The wrist end of a robot's forearm is a fork with a belt drive in each cheek. Each cheek is open to the outside and needs a lid; the same lid should fit both, which makes 600 a year.

The cheek's outline is a round-ended oblong, 322 × 94 mm, with end centres 228 apart. Its pocket has the same centres and is 75 mm wide, so a flat land 9.5 mm wide is left, which can be tapped. A 1 mm gasket goes on it.

Pulleys up to 32 mm across stand up to 8.5 mm out of the land: one at the front end's centre, the other 135 mm behind it in one cheek and 210 in the other. The forearm works inside machines, so nothing should catch, and the total height should stay under 15 mm. Expect splashes and oil mist (IP54).

The pulleys need room beyond the land, so a flat plate will not do. A shallow cast lid, 12 mm high with 8.5 mm of depth inside, stands on the gasket, squeezed to 0.8 mm, and so clears them by 0.8 mm under a 3.5 mm roof. Sand casting in A356 suits a simple, drafted tray of this size, and the rim is then milled flat.

The hollow follows the pocket and not the single pulleys. The lid is therefore symmetrical about its long axis and fits either cheek.

The land is narrow, so the screws are small and many: twelve M3, at a 61 mm pitch along both sides with one at each end. That keeps the gasket pressed all round. Their heads sink into 6.5 mm counterbores, whose floors lie 7.7 mm above the rim, and end 1.3 mm below the top face. The outer edge is rounded by 5 mm, so that the arm slides off whatever it touches. This sets the depth of the counterbores: if they were 0.8 mm shallower, six heads, the one at each end and the two nearest to it, would stand up to 0.4 mm out of the rounding, and could catch. Here they lie nearly 0.4 mm below it. Through lid and gasket, M3 x 16 screws reach 7.5 mm into threads 8 mm deep.

The model, in CadQuery:

```python
"""Fork cover."""

import cadquery as cq

DRAFT = 1.5
FORK_R, FORK_SPAN, FORK_SIDE, FORK_WIDE = 47, 228, 68, 80
FORK_POCKET_R = 37.5
COVER_SCREW_R, COVER_SCREW_PITCH = 42, 61
HEIGHT = FORK_WIDE - FORK_SIDE


def stadium(r):
    return cq.Workplane("XY").center(FORK_SPAN / 2, 0).slot2D(FORK_SPAN + 2 * r, 2 * r)


COVER_SCREWS = [(FORK_SPAN / 2 + k * COVER_SCREW_PITCH, side * (COVER_SCREW_R - 0.5)) for k in range(-2, 3) for side in (-1, 1)]
COVER_SCREWS += [(-COVER_SCREW_R, 0), (FORK_SPAN + COVER_SCREW_R, 0)]

skin = stadium(FORK_R).extrude(HEIGHT, taper=DRAFT).faces(">Z").edges().fillet(5)
room = stadium(FORK_POCKET_R).extrude(HEIGHT - 3.5, taper=5).faces(">Z").edges().fillet(3)
cover = skin.cut(room)

# sunk so deep that the heads round both ends stay below the rounded edge
screws = (
    cq.Workplane("XY").pushPoints(COVER_SCREWS).circle(3.4 / 2).extrude(HEIGHT)
    .union(cq.Workplane("XY", origin=(0, 0, 7.7)).pushPoints(COVER_SCREWS).circle(6.5 / 2).extrude(5))
)

result = cover.cut(screws)
```
